- The job: cover a drone's electronics bay and carry its 2 kg battery, which presses down with about 174 N in a hard landing.
- Datum: deck centre, x across, nose at -y. The supports lie in one plane.
- Supports, all M3: x ±59 and ±85 at y ±84 and ±116; (±48, 75), (±48, -78), (±83, 0).
- Battery: 84 x 160 mm, centred at (0, 15), on two foam pads 18 mm wide at x ±29. A 20 mm strap holds it at y 6. Rear hoop: M3 at x ±51, y 86 and 98. Front stop: M3 at (±14, -77.5).
- Antenna mast: flange of 26 mm at (0, -122), M3 at 9.5 mm before and behind.
- The main lead's two 4.8 mm wires are tied down side by side at (10, -93) with a 2.5 mm tie.
- Passing through: main lead in a 26 mm grommet hole at (57, -45); antenna lead, 11 mm hole at (-34, -81); 12 mm button at (-51, 58). Two small plugs, at (-8, ±25) and 11 mm below the deck, must be reached by hand from above.
- Salt air. 50 a year.

Everything here bolts to one plane, so the deck stays flat. With no bends to crack, it can be the harder 6061-T6, 1.2 mm thick, laser cut and anodised.

The body is 182 x 243 mm. At the nose an arc runs out to y -136, which puts metal under the whole mast flange.

The middle window, 36 x 114 mm, lies between the two battery pads, so it costs them no support. Fingers reach the two plugs through it before the battery goes in. Four more windows save mass. The front corner on the +x side has none, because the main lead's hole is there.

The strap passes through two slots of 25 x 3 mm whose inner edges line up with the battery's sides, so it pulls straight down.

The part in CadQuery (millimetres):

```python
"""Top deck."""

import cadquery as cq

CROSS_Y = 100
M3_CLEAR = 3.4
TOP_T = 1.2
CLAMP_XS = (59, 85)
CLAMP_SPAN = 32
DECK_X, DECK_Y, DECK_CORNER = 91, 121.5, 5
NOSE_X, NOSE_Y = 52, 136
WINDOW_R = 5
TOP_WINDOWS = [(0, 15, 36, 114), (0, 101, 76, 22), (72, 44, 18, 50), (-72, 44, 18, 50), (-72, -44, 18, 50)]  # x, y, length, width
SPACERS = [(48, 75), (-48, 75), (48, -78), (-48, -78), (83, 0), (-83, 0)]
SLOT_L, SLOT_W = 22, 3
PACK_W = 84
PACK_L = 160
PACK_Y = 15
PAD_T = 3
PACK_STRAP_Y = 6
HOOP_Y = 92
HOOP_SCREW_X, HOOP_SCREW_SPAN = 51, 12
STOP_SCREW_SPAN = 28
STOP_SCREW_Y = 9.5
STOP_Y = PACK_Y - PACK_L / 2 - PAD_T
MAST_Y = -122
MAST_SCREW_SPAN = 19
TIE_SLOT = (2, 5)
BUTTON_AT = (-51, 58)
BUTTON_D = 12
POWER_HOLE_AT = (57, -45)
DECK_HOLE_D = 26
ANTENNA_HOLE_AT, SIGNAL_HOLE_D = (-34, -81), 11  # lets a JST GH plug through
MAIN_D = 4.8
LEAD_TIE_AT = (10, -93)
SIGNS = (-1, 1)
CORNERS = [(sx, sy) for sx in SIGNS for sy in SIGNS]
CLAMP_SCREWS = [(sx * x, sy * CROSS_Y + s * CLAMP_SPAN / 2) for x in CLAMP_XS for sx, sy in CORNERS for s in SIGNS]
HOOP_SCREWS = [(sx * HOOP_SCREW_X, HOOP_Y + s * HOOP_SCREW_SPAN / 2) for sx, s in CORNERS]
STOP_SCREWS = [(s * STOP_SCREW_SPAN / 2, STOP_Y - STOP_SCREW_Y) for s in SIGNS]
MAST_SCREWS = [(0, s * MAST_SCREW_SPAN / 2) for s in SIGNS]


def rounded_plate(x, y, length, width, radius):
    return cq.Workplane("XY").center(x, y).rect(length, width).extrude(TOP_T).edges("|Z").fillet(radius)


nose = (
    cq.Workplane("XY")
    .moveTo(-NOSE_X, -DECK_Y)
    .threePointArc((0, -NOSE_Y), (NOSE_X, -DECK_Y))
    .close()
    .extrude(TOP_T)
)
deck = rounded_plate(0, 0, 2 * DECK_X, 2 * DECK_Y, DECK_CORNER).union(nose)

for x, y, length, width in TOP_WINDOWS:
    deck = deck.cut(rounded_plate(x, y, length, width, WINDOW_R))

for s in SIGNS:
    tie_y = LEAD_TIE_AT[1] + s * (MAIN_D + TIE_SLOT[0] / 2)
    deck = deck.cut(rounded_plate(LEAD_TIE_AT[0], tie_y, TIE_SLOT[1], TIE_SLOT[0], 0.5))

deck = (
    deck.faces(">Z")
    .workplane(origin=(0, 0, 0))
    .pushPoints([(s * (PACK_W + SLOT_W) / 2, PACK_STRAP_Y) for s in SIGNS])
    .slot2D(SLOT_L + SLOT_W, SLOT_W, 90)
    .cutThruAll()
)

for d, places in (
    (M3_CLEAR, CLAMP_SCREWS + SPACERS + HOOP_SCREWS + STOP_SCREWS + [(x, MAST_Y + y) for x, y in MAST_SCREWS]),
    (BUTTON_D + 0.2, [BUTTON_AT]),
    (DECK_HOLE_D, [POWER_HOLE_AT]),
    (SIGNAL_HOLE_D, [ANTENNA_HOLE_AT]),
):
    deck = deck.faces(">Z").workplane(origin=(0, 0, 0)).pushPoints(places).hole(d)

result = deck
```
